We need the top of a welding robot's floor stand, 1,500 a year. Take the middle of its top face as datum.

Below it stand six legs of 100 mm square steel tube, centred at (±362, ±472) and (0, ±400) mm. On top sits the robot's pedestal, whose 16 mm thick foot has four 18 mm holes for M16 bolts at (±156, ±195). The bolts go in from above; once the stand is on the floor, nobody can reach underneath.

The robot's drives tilt the pedestal with up to about 2,000 N·m and twist it with 960 N·m. The tilt is the shoulder drive's 1,030 N·m, plus the 1.45 kN or so with which the swung arm pushes sideways, 670 mm above the deck. Any give here shows at the tool. Floor anchors and levelling screws stand at Y = ±557 and need a tool from straight above. The top sees weld spatter and boots.

The deck has to be stiff, hold four bolts without nuts, and leave the anchors free. One flat plate of S235, 16 mm thick, does all three. A frame with a thin sheet would save weight, but adds welding. Half the thickness would bend eight times as much.

It is laser cut to 840 × 1,060 mm. That leaves an 8 mm ledge outside the corner legs for a fillet weld, and ends 27 mm short of the anchors' centres.

The pedestal's four holes are tapped M16 right through, since a nut couldn't be held from below. Tilting puts 2,000 / 0.312 = 6.4 kN on a pair of bolts, or 3.2 kN each, which is light work for 16 mm of thread in steel. The corners are rounded to 8 mm. The plate is painted together with its legs.

The part in OpenSCAD (millimetres):

```openscad
// Deck. The origin is the middle of its underside, so the brief's datum, the middle of the top face, lies at Z = 16.

$fn = 96;

DECK = [840, 1060];
PLATE = 16;
PEDESTAL_BOLT = [156, 195];
PEDESTAL_BOLT_SIZE = 16;
CORNER_RADIUS = 8;
eps = 0.01;

module deck_blank() {
    offset(r = CORNER_RADIUS)
        offset(delta = -CORNER_RADIUS)
            square(DECK, center = true);
}

module pedestal_bolts() {
    for (i = [-1, 1], j = [-1, 1])
        translate([i * PEDESTAL_BOLT.x, j * PEDESTAL_BOLT.y, -eps])
            cylinder(d = PEDESTAL_BOLT_SIZE, h = PLATE + 2 * eps);
}

difference() {
    linear_extrude(PLATE) deck_blank();
    pedestal_bolts();
}
```
